The upper universal joint of each leg needs a seat that can be spun onto the cylinder rod as the last act of assembly, when no screwdriver gets in any more. On the rod side there is an M12 × 1.25 stud that stands 12 mm out of a lock nut, whose face is the datum; on the other side comes a fork with a 50 mm round base 4 mm thick, a tapered recess (18.9 mm at its face, 16 mm at 2.5 mm depth) and four M4 × 10 screws on a 42 mm circle, and the stud mustn't reach into the fork. The leg pushes with up to 1,970 N and pulls with 1,280 N, and we make 300 a year for indoor use.

A round disc with one central thread meets the need: the fork is screwed to it on the bench, and the disc is then turned down the stud and onto the nut.

It is turned and tapped from C45 bar and blackened. The disc is 50 mm across, like the fork's base, and 10 mm thick. A tapered pilot 2.5 mm high leads the fork to the centre, with 0.04 mm of play, and the flat faces carry the load. The M12 thread runs through disc and pilot, 12.5 mm in all, so the 12 mm stud is engaged over nearly its whole length and ends 0.5 mm inside the pilot's tip.

The four M4 threads go right through the disc, which is simple to tap. Each screw engages 10 − 4 = 6 mm, one and a half diameters. In a pull of 1,280 N each carries 320 N.

The part in build123d (millimetres):

```python
"""Rod flange."""

import math
from build123d import *

LEAD_IN = 0.5  # chamfer on the thread's mouth at the nut and on both rims of the disc
PLAY = 0.04  # comes off a spigot that locates
YOKE_FLANGE_D = 50
YOKE_PILOT_D, YOKE_PILOT_H, YOKE_BOLT_CIRCLE = 16, 2.5, 42
PILOT_TAPER = 30  # a side: it leads the yoke in; the flanges seat on their faces
STUD_D = 12
ROD_FLANGE_T = 10
PILOT_FOOT_D = round(YOKE_PILOT_D + 2 * YOKE_PILOT_H * math.tan(math.radians(PILOT_TAPER)), 2)


def circle_of(radius, count, first=0):
    turns = [math.radians(first + 360 * k / count) for k in range(count)]
    return [(radius * math.cos(t), radius * math.sin(t)) for t in turns]


YOKE_BOLTS = circle_of(YOKE_BOLT_CIRCLE / 2, 4, 45)


def contour(corners):
    """A turned outline with its chamfers cut. Corners are (diameter, z), (diameter, z, chamfer) or (diameter, z, "R", radius)."""
    points = []
    for k, (d, z, *size) in enumerate(corners):
        if len(size) != 1:
            points.append((d, z, *size))
            continue
        for other in (corners[k - 1], corners[(k + 1) % len(corners)]):
            run = math.hypot((other[0] - d) / 2, other[1] - z)
            points.append((d + (other[0] - d) * size[0] / run, z + (other[1] - z) * size[0] / run))
    return points


def half_section(corners):
    with BuildSketch(Plane.XZ) as section:
        Polygon(*[(d / 2, z) for d, z, *_ in contour(corners)], align=None)
        for d, z, _, radius in [corner for corner in corners if len(corner) == 4]:
            fillet(section.vertices().sort_by_distance((d / 2, z, 0))[0], radius)
    return section.sketch


def yoke_pilot(z, way=1):
    return [(PILOT_FOOT_D - PLAY, z), (YOKE_PILOT_D - PLAY, z + way * YOKE_PILOT_H)]


ROD_FLANGE_SECTION = [
    (STUD_D, 0, LEAD_IN), (YOKE_FLANGE_D, 0, LEAD_IN), (YOKE_FLANGE_D, ROD_FLANGE_T, LEAD_IN),
    *yoke_pilot(ROD_FLANGE_T), (STUD_D, ROD_FLANGE_T + YOKE_PILOT_H),
]

with BuildPart() as flange:
    revolve(half_section(ROD_FLANGE_SECTION), Axis.Z)
    with Locations(*YOKE_BOLTS):
        Hole(4 / 2)

result = flange.part
```
